- A bearing for flat levers in the mechanism of a fused switch. One stud carries the actuating plate, one a hook, and two guide a sliding latch.
- Datum: the face of the fixed plate that holds the stud. That plate is 2.28 mm thick.
- The moving parts are 2.28 mm thick, with 6.2 mm holes or slots. They must run about 4 mm from the face, because other parts pass through that gap.
- They need some 0.2 mm of end play and must come off for service.
- Behind the fixed plate a lever passes at 1.7 mm.
- Motion: up to 98° of turn or 5 mm of slide, greased, 10,000 operations.
- Worst load, with stuck contacts: 365 N from the crossbar, 161 N from the drive and 190 N from the spring; at most 716 N sideways.
- Quantity: four per switch, 8,000 a year. Indoors.

I make one stud serve all four places, which brings the number to 8,000 a year and suits cold heading. C10C heads well, and its soft shank can be upset in the plate after fitting. The clip groove is rolled and the stud zinc plated.

A collar 4 mm high holds the moving part clear of whatever passes beneath. The journal is 6 mm across and 2.48 mm long, which gives a 2.28 mm lever its 0.2 mm of play. The bearing pressure is 716 / (6 × 2.28) = 52 MPa, on grease. A standard E-clip in a 5 mm groove retains the lever and comes off for service.

The load acts 5.24 mm from the plate and tries to tip the stud. The 11 mm collar gives it a 5.5 mm base, so the shank's tension is 716 × 5.24 / 5.5 = 682 N, or 35 MPa in its 5 mm section. The upset head is 1 mm high and clears the lever behind it by 0.7 mm.

The model, in build123d:

```python
"""Pivot stud."""

from build123d import *

PLATE = 2.28
PLAY = 0.2
SHANK, UPSET_D, UPSET_H = 5, 7.5, 1
COLLAR_D = 11
COLLAR = 4
JOURNAL_D, JOURNAL = 6, PLATE + PLAY
GROOVE_D, GROOVE, STUD_TIP = 5, 0.75, 1.5  # for DIN 6799 size 5


def turned(*profile):
    """A solid of revolution about z from (diameter, z) pairs."""
    with BuildPart() as part:
        with BuildSketch(Plane.XZ):
            Polygon(*[(d / 2, z) for d, z in profile], align=None)
        revolve(axis=Axis.Z)
    return part.part


def clip_end(z, d=JOURNAL_D):
    """Profile from the root of a journal at z, past its E-clip groove, to the axis."""
    groove, end = z + JOURNAL, z + JOURNAL + GROOVE + STUD_TIP
    return [(d, z), (d, groove), (GROOVE_D, groove), (GROOVE_D, groove + GROOVE),
            (JOURNAL_D, groove + GROOVE), (JOURNAL_D, end - 0.3), (JOURNAL_D - 0.6, end), (0, end)]


def rivet_end(upset):
    """Profile of a shank through PLATE below z = 0: upset, or still straight with the same volume."""
    if upset:
        return [(0, -PLATE - UPSET_H), (UPSET_D, -PLATE - UPSET_H), (UPSET_D, -PLATE), (SHANK, -PLATE), (SHANK, 0)]
    end = -PLATE - UPSET_H * (UPSET_D / SHANK) ** 2
    return [(0, end), (SHANK, end), (SHANK, 0)]


def pivot_stud_profile(upset=True, collar=COLLAR):
    return [*rivet_end(upset), (COLLAR_D, 0), (COLLAR_D, collar), *clip_end(collar)]


upset = True

result = turned(*pivot_stud_profile(upset))
```
